The dispensing head of a gantry machine moves up and down in front of an upright plate 227 mm wide. It needs a cover over front and top; flat side sheets, which lie against the plate's edges from outside, will be welded to it. Distances count forwards from the plate's back, heights upwards from the raised nozzle's tip. Air tubes on the head reach 244 mm forward. A standing loop of hoses enters from behind and reaches 689 mm high. Low down, valves stick out to 282 mm and reach 151 mm high; they must stay free. The cover carries no load beyond a knock or a hand that lifts it off, but resin drips and wiping are daily. 150 a year.

Front and roof can be one sheet with a single fold, so there is no seam where resin would collect. I take 1.5 mm cold-rolled steel, laser-cut, folded on the brake, and coated only after the side sheets are welded to it. It is stiff enough once the sides are welded on, and light enough to lift off.

The front stands 265 mm out, which leaves about 20 mm to the air tubes. It ends 187 mm above the nozzle's tip, 36 mm over the valves, which can then pass out beneath it.

The roof's top is 705 mm up, and its underside clears the hose loop by 15 mm. It runs back 265 mm, level with the plate's back, and has no flange there, so the hoses enter freely.

The width is the plate's 227 mm, so the side sheets lie flat against plate and hood alike. Cut edges are broken by 0.3 mm, because people wipe along them.

The model, in build123d:

```python
"""Hood front. y counts forwards from the plate's back, so FORE points back towards the plate; z = 0 lies 25 below the raised nozzle's tip."""

import math
from functools import cache
from build123d import *

UP = (0, 0, 1)
FORE = (0, -1, 0)
EDGE_BREAK = 0.3  # on all cut edges; dressed with a flap wheel before coating


def both(v, middle=0):
    return (middle - v, middle + v)


BACK_W = 227
HOOD_T, HOOD_D, HOOD_Z = 1.5, 265, (212, 730)


def block(xs, ys, zs, mode=Mode.ADD):
    with Locations((min(xs), min(ys), min(zs))):
        Box(abs(xs[1] - xs[0]), abs(ys[1] - ys[0]), abs(zs[1] - zs[0]), align=Align.MIN, mode=mode)


def break_edges(sheet, t, where=lambda face: True):
    """Breaks the cut edges on both sides of a flat or bent sheet; its cut faces are those no wider than its thickness t."""
    cut = sheet.faces().filter_by(lambda f: 2 * f.area < t * sum(e.length for e in f.edges()))
    rims = set(cut.filter_by(where).edges())
    chamfer([e for e in (sheet.faces() - cut).edges().sort_by(Axis.X) if e in rims], EDGE_BREAK)


def flange(start, end, out, up, t, height):
    """A 90 degree flange, inside radius t, on the edge start-end of a sheet's outer face; height is measured outside."""
    o, out, up, k = Vector(start), Vector(out), Vector(up), math.sqrt(0.5)
    at = lambda a, b: o + out * a + up * b
    outline = [Edge.make_three_point_arc(at(0, 0), at(2 * t * k, 2 * t * (1 - k)), at(2 * t, 2 * t)), *Wire.make_polygon([at(2 * t, 2 * t), at(2 * t, height), at(t, height), at(t, 2 * t)], close=False).edges(),
               Edge.make_three_point_arc(at(t, 2 * t), at(t * k, t * (2 - k)), at(0, t)), Edge.make_line(at(0, t), at(0, 0))]
    extrude(Face(Wire(outline)), (Vector(end) - o).length, dir=(Vector(end) - o).normalized())


@cache
def make_hood_front(broken=True):
    top = HOOD_Z[1] - 2 * HOOD_T
    with BuildPart() as sheet:
        block(both(BACK_W / 2), (HOOD_D - HOOD_T, HOOD_D), (HOOD_Z[0], top))
        flange((-BACK_W / 2, HOOD_D, top), (BACK_W / 2, HOOD_D, top), UP, FORE, HOOD_T, HOOD_D)
        if broken:
            break_edges(sheet, HOOD_T)
    return sheet.part


result = make_hood_front()
```
